A piston rod passes from an 8 bar air cylinder into the dry, greased chamber above. Design the piece that guides and seals it there.

- Datum: the cylinder's flat roof, Z 0, positive upwards.
- Rod: hardened steel, 11.94 mm, sliding 10 mm at 200 mm/s.
- Aluminium housing: a 15 H7 hole, opening at the roof into a counterbore 19.4 mm wide and 5.2 mm deep.
- The piston stops against the roof, so nothing may stand below Z 0. A jaw and the wedge move above Z 11.
- Side load on the bore: up to 1.5 kN for a moment, when one jaw meets the work alone.
- The rod's seal is a standard O-ring, 12 x 2 mm.
- 600 are needed a year.

A steel rod with high side loads wants a bronze bore, so this is a bush turned from phosphor bronze bar. Seat, bore and seal groove are cut in one chucking and so run true to each other.

It is 10.3 mm long and sits 0.2 mm above the roof, clear of the piston and of the jaw chamber. The shank has 0.04 mm nominal interference in the 15 mm hole. The 19 mm head, 5 mm high, rests on the counterbore's shoulder, and cylinder pressure pushes it home rather than out.

The head also gives room for the O-ring: a groove 15.4 mm across squeezes the 2 mm cord by about 14 %. Above the groove, 6.2 mm of plain bore carry the rod. At 1.5 kN that is 1,500 / (12 × 6.2) ≈ 20 MPa, acceptable for a moment but not as steady duty.

The model, in CadQuery:

```python
"""Rod guide. Z 0 is the head's lower face, 0.2 mm above the cylinder's roof."""

from math import radians, tan
import cadquery as cq

BREAK = 0.2  # broken edge at the mouth of a hole
LEAD_IN = 0.3  # radial size of the lead-in chamfers: 45 degrees at the bore's mouth, SEAL_ANGLE to the axis on the shank
SEAL_ANGLE = 30
ROD_D = 12
ROD_GROOVE_D = 15.4
ROD_GROOVE_W = 2.65
ROD_GROOVE_Z = 1.2
BUSH_D, BUSH_L, BUSH_GRIP = 15, 10.3, 0.04  # pressed into an H7 bore, and sealed with retaining compound
BUSH_HEAD_D = 19
BUSH_HEAD_H = 5

# A bronze bush whose head holds the rod seal
r, head, lead = (BUSH_D + BUSH_GRIP) / 2, BUSH_HEAD_D / 2, LEAD_IN / tan(radians(SEAL_ANGLE))
groove = cq.Workplane("XY", origin=(0, 0, ROD_GROOVE_Z)).circle(ROD_GROOVE_D / 2).extrude(ROD_GROOVE_W)
guide = (
    cq.Workplane("XZ")
    .polyline([
        (ROD_D / 2 + LEAD_IN, 0), (head, 0), (head, BUSH_HEAD_H), (r, BUSH_HEAD_H), (r, BUSH_L - lead), (r - LEAD_IN, BUSH_L),
        (ROD_D / 2 + BREAK, BUSH_L), (ROD_D / 2, BUSH_L - BREAK), (ROD_D / 2, LEAD_IN),
    ])
    .close()
    .revolve(360, (0, 0, 0), (0, 1, 0))
    .cut(groove)
)

result = guide
```
